A number plate lamp inside a vehicle door shines out through an opening in a chromed plastic hood. This part closes the opening.

- Opening 21.5 x 14 mm, corner radius 1 mm, through a 3 mm wall.
- Flat land round it on the weather side: 35.5 x 18.8 mm, centred on the opening.
- The lamp's foam seal lies on the wall's inner face, so nothing may stand proud there.
- Must spread the light sideways, and stay clear in sun.
- Jets and prodding fingers come from outside and must not push it in.
- Watertight, -30 to +80 °C.
- 40,000 a year.

Since the pushes come from outside, the pane lies on the weather side of the wall and is pressed onto its seat. It is 30 x 18 mm and 2 mm thick, which gives a lap of 4.25 mm at the ends and 2 mm above and below, bonded all round with polyurethane sealant.

A frame on the back centres it in the opening with 0.15 mm of play. It is 2 mm high in a 3 mm wall, so it stays 1 mm short of the lamp's seal.

Eight shallow flutes, 2.1 mm apart and 0.3 mm deep, spread the light. They are on the inner face, which leaves the outside smooth and easy to clean.

I mould it in a UV-stabilised clear polycarbonate. Nothing is undercut, so a polished two-plate tool parted at the lap's face is enough.

The part in FreeCAD (millimetres):

```python
"""Window pane. A fluted lens. It lies on the hood's weather side, so a push from outside seats it; its frame centres it. z = 0 is that seat."""

import math

import FreeCAD as App
import Part
from FreeCAD import Vector

DRAFT = 1
CORNER = 1
ROOT_R = 0.5
PLAY = 0.15
WINDOW_W = 21.5
WINDOW_H = 14
PANE_W, PANE_H, PANE_T = 30, 18, 2
FRAME_T, FRAME_H, TAB_W, TAB_H = 1.1, 2, 0.8, 6
FLUTES, FLUTE_PITCH, FLUTE_R, FLUTE_DEPTH, FLUTE_L = 8, 2.1, 1.5, 0.3, 10.5


def rounded_block(w, h, height, taper, r=CORNER):
    """Block on z = 0 with conical corners; a positive taper narrows it upwards."""
    inset = height * math.tan(math.radians(taper))
    x, y = w / 2 - r, h / 2 - r

    # Two crossed slabs carry the flat sides
    profile = [(-w / 2, 0), (w / 2, 0), (w / 2 - inset, height), (inset - w / 2, height)]
    points = [Vector(u, -y, z) for u, z in profile]
    slab_x = Part.Face(Part.makePolygon(points + points[:1])).extrude(Vector(0, 2 * y, 0))

    profile = [(-h / 2, 0), (h / 2, 0), (h / 2 - inset, height), (inset - h / 2, height)]
    points = [Vector(-x, v, z) for v, z in profile]
    slab_y = Part.Face(Part.makePolygon(points + points[:1])).extrude(Vector(2 * x, 0, 0))

    # Quarter cones fill the corners
    corners = []
    for angle, cx, cy in ((0, x, y), (90, -x, y), (180, -x, -y), (270, x, -y)):
        corner = Part.makeCone(r, r - inset, height, Vector(0, 0, 0), Vector(0, 0, 1), 90)
        corner.rotate(Vector(0, 0, 0), Vector(0, 0, 1), angle)
        corner.translate(Vector(cx, cy, 0))
        corners.append(corner)

    return slab_x.multiFuse([slab_y] + corners).removeSplitter()


def window_block(grow, taper, r=CORNER):
    return rounded_block(WINDOW_W + 2 * grow, WINDOW_H + 2 * grow, FRAME_H, taper, r)


# The opening widens and the tabs narrow as the frame rises
opening = window_block(-PLAY - FRAME_T, -DRAFT, ROOT_R)
tab = rounded_block(2 * TAB_W, TAB_H, FRAME_H, DRAFT, ROOT_R)
tab_x = WINDOW_W / 2 - PLAY - FRAME_T
tabs = [tab.translated(Vector(x, 0, 0)) for x in (-tab_x, tab_x)]
frame = window_block(-PLAY, DRAFT).cut(opening).multiFuse(tabs).removeSplitter()

pane = rounded_block(PANE_W, PANE_H, PANE_T, DRAFT).mirror(Vector(0, 0, 0), Vector(0, 0, 1))
for i in range(FLUTES):
    x = (i - (FLUTES - 1) / 2) * FLUTE_PITCH
    flute = Part.makeCylinder(
        FLUTE_R,
        FLUTE_L,
        Vector(x, -FLUTE_L / 2, FLUTE_R - FLUTE_DEPTH),
        Vector(0, 1, 0),
    )
    pane = pane.cut(flute)

result = pane.fuse(frame).removeSplitter()
Part.show(result)
```
